Needed: 120 small gears a year, each taking a gearmotor's torque to a robot's wheel gear. Distances run along the motor shaft from the gearbox face.

- Shaft: 10 mm diameter, 31 mm long, with a 3 × 3 × 16 mm parallel key starting at 9 mm.
- Mating gear: 35 teeth, module 1, 20° pressure angle, 8 mm wide, from 9.5 to 17.5 mm. Centre distance 31.5 mm.
- A bracket ends at 8 mm. A shaft bearing starts at 25.5 mm; its inner ring is 12.9 mm across.
- The bearing's support has two legs, 32 mm apart, astride the shaft.
- Peak torque on the shaft is 6.2 N m, in both directions, at about 90 rpm.
- It runs in grease inside a closed housing, and must not creep along the shaft.

A centre distance of 31.5 mm at module 1 means 63 teeth in all, so this gear has 28. Its tip diameter of 30 mm leaves 1 mm to each leg of the support.

The teeth are 9 mm wide, half a millimetre more than the mating gear at each side, so small errors along the shaft don't shorten the contact. Peak torque puts about 440 N on the pitch circle. Over 8 mm of width, with a form factor of 0.35, that bends the tooth root with some 160 MPa. 42CrMo4 carries this, and induction-hardened teeth resist the wear of constant reversing. The bore is ground after hardening, so that the teeth run true.

A 20 mm hub, 7 mm long, brings the length to 16 mm. It lengthens the keyway and gives an M4 set screw a place clear of the teeth. The screw stops the gear from creeping. The hub ends at 25 mm, half a millimetre short of the bearing.

CAD program (CadQuery, mm):

```python
"""Pinion. z = 0 at its toothed end, 9 mm from the gearbox face; z runs away from the gearbox."""

import math
import cadquery as cq

MODULE = 1
PINION_TEETH = 28
BACKLASH = 0.08
PINION_W = 9
PINION_HUB_D = 20
PINION_HUB_L = 7
PINION_KEY = (3, 16, 1.8, 1.4)
MOTOR_SHAFT = 10


def bored(d, depth, lead):
    r = d / 2
    return (
        cq.Workplane("XZ")
        .polyline([(0, 0), (r + lead, 0), (r, lead), (r, depth - lead), (r + lead, depth), (0, depth)])
        .close()
        .revolve(360, (0, 0, 0), (0, 1, 0))
    )


def spur_outline(teeth):
    """Teeth of 20 degrees, one of them on +x; each flank is drawn as one arc, within about 0.03 mm of the involute to be cut."""
    pitch = MODULE * teeth / 2
    base, root, tip = pitch * math.cos(math.radians(20)), pitch - 1.25 * MODULE, pitch + MODULE
    involute = lambda r: math.tan(a := math.acos(min(base / r, 1))) - a
    half = lambda r: (math.pi * MODULE / 2 - BACKLASH) / (2 * pitch) + involute(pitch) - involute(r)
    at = lambda r, a: (r * math.cos(a), r * math.sin(a))
    step = 2 * math.pi / teeth
    wheel = cq.Workplane("XY").moveTo(*at(root, -half(root)))
    for k in range(teeth):
        wheel = (
            wheel.threePointArc(at(pitch, k * step - half(pitch)), at(tip, k * step - half(tip)))
            .threePointArc(at(tip, k * step), at(tip, k * step + half(tip)))
            .threePointArc(at(pitch, k * step + half(pitch)), at(root, k * step + half(root)))
            .threePointArc(at(root, (k + 0.5) * step), at(root, (k + 1) * step - half(root)))
        )
    return wheel.close()


def spur_gear(teeth, width, hub_d, length, bore, key):
    gear = (
        spur_outline(teeth)
        .extrude(width)
        .faces(">Z")
        .workplane()
        .circle(hub_d / 2)
        .extrude(length - width)
        .faces(">Z")
        .edges()
        .chamfer(0.3)
    )
    keyway = cq.Workplane("XY").box(bore / 2 + key[3], key[0], length, centered=(False, True, False))  # DIN 6885 keyway
    return gear.cut(bored(bore, length, 0.3)).cut(keyway)


pinion = spur_gear(PINION_TEETH, PINION_W, PINION_HUB_D, PINION_W + PINION_HUB_L, MOTOR_SHAFT, PINION_KEY)
pinion_screw = (
    cq.Workplane("XZ")
    .center(0, PINION_W + PINION_HUB_L / 2)
    .circle(4 / 2)
    .extrude(-PINION_HUB_D)
)

result = pinion.cut(pinion_screw)
```
